A toy-sized robot claw has two fingers geared together. A servo turns one; this is the other.

Datum: this finger's pivot, an M3 post on which it turns freely.
- The driven finger's pivot is 18 mm away. Its root is a gear sector: module 1.5, 12 teeth to the full turn, 20° pressure angle, 3 mm thick. Its jaw mirrors this one's. With the tips touching, one of its teeth points straight at this finger's pivot.
- Both open by 45° and close until the tips touch.
- Hold round parts up to 20 mm across, centred 20 mm ahead of the pivots, and flat parts up to 10 mm thick.
- At stall, half of the servo's 0.215 N m passes through the teeth.
- There is 3.25 mm of height for it on the post.
- 2,000 a year, no tooling.

Teeth, shank and jaw all lie in one plane, so one laser cut in 3 mm acrylic makes the finger, with 0.25 mm of play on its post.

The teeth carry 0.1075 / 0.009 = 12 N at stall. With a form factor of 0.245 for 12 teeth, bending is 12 / (3 × 1.5 × 0.245) = 11 MPa before any notch effect. Acrylic is sensitive to notches, so the roots get a 0.8 mm radius. Eight teeth are enough for the swing; the shank takes the place of the rest. They are set half a pitch round to fall into the partner's gaps, and 0.4 mm of backlash lets hand-built claws run free.

The shank is 7.4 mm wide. At x 17.5 its inner side slopes out to a flat jaw, 7.4 mm off the centre line, from x 22 to 30.5. The slope is a heel that closes a notch for round parts. The teeth are also turned by 3°, so the jaws toe in and meet at their tips.

CAD program (CadQuery, mm):

```python
"""Idler finger."""

import math
import cadquery as cq

SHEET = 3
M3_HOLE = 3.2
MODULE, TEETH, PRESSURE_ANGLE, BACKLASH = 1.5, 12, 20, 0.4
ROOT_R = 0.8  # rounds the teeth's roots, where acrylic would crack from a sharp corner
CLAW_Y = MODULE * TEETH / 2
FINGER_W, FINGER_NECK, FINGER_KNEE, FINGER_TOE_IN = 7.4, 17.5, 20, 3
JAW_FROM, JAW_TO, JAW_IN = 22, 30.5, 7.4  # the jaw stands in from the shank, and its heel closes a notch at the neck


def polar(length, angle):
    return (length * math.cos(math.radians(angle)), length * math.sin(math.radians(angle)))


def rounded(corners):
    """A polygon through (x, y, radius) corners."""
    shape = cq.Workplane("XY").polyline([c[:2] for c in corners]).close().extrude(SHEET)
    for x, y, radius in corners:
        if radius:
            corner = cq.selectors.NearestToPointSelector((x, y, SHEET / 2))
            shape = shape.edges("|Z").edges(corner).fillet(radius)
    return shape


def tooth():
    """One involute tooth along +x; each flank is an arc through three points of the involute."""
    pitch = MODULE * TEETH / 2
    base, tip, root = pitch * math.cos(math.radians(PRESSURE_ANGLE)), pitch + 0.95 * MODULE, pitch - 1.25 * MODULE

    def flank(radius, side):
        roll = lambda r: math.tan(math.acos(base / r)) - math.acos(base / r)
        half = (math.pi * MODULE - BACKLASH) / (4 * pitch) + roll(pitch) - roll(max(radius, base))
        return polar(radius, side * math.degrees(half))

    return (
        cq.Workplane("XY")
        .moveTo(*flank(root - 1, -1))
        .lineTo(*flank(base, -1))
        .threePointArc(flank(pitch + 0.2 * MODULE, -1), flank(tip, -1))
        .lineTo(*flank(tip, 1))
        .threePointArc(flank(pitch + 0.2 * MODULE, 1), flank(base, 1))
        .lineTo(*flank(root - 1, 1))
        .close()
        .extrude(SHEET)
    )


def finger(phase):
    """A finger along +x with its jaw toward -y; phase is the share of a pitch by which its teeth are set round."""
    half, step, root = FINGER_W / 2, 360 / TEETH, CLAW_Y - 1.25 * MODULE
    shank = rounded([(0, -half, 0), (FINGER_NECK, -half, 1.5), (JAW_FROM, -JAW_IN, 0.5), (JAW_TO, -JAW_IN, 0.4), (FINGER_KNEE, half, 1), (0, half, 0)])
    one = tooth()
    shape = cq.Workplane("XY").circle(root).extrude(SHEET)
    for i in range(8):
        shape = shape.union(one.rotate((0, 0, 0), (0, 0, 1), FINGER_TOE_IN + (2 + phase + i) * step))

    def at_root(edge):
        c = edge.Center()
        return abs(math.hypot(c.x, c.y) - root) < 1e-4 and abs(c.y) > 1e-4

    return shape.edges("|Z").filter(at_root).fillet(ROOT_R).union(shank)


result = finger(0.5).cut(cq.Workplane("XY").circle(M3_HOLE / 2).extrude(SHEET))
```
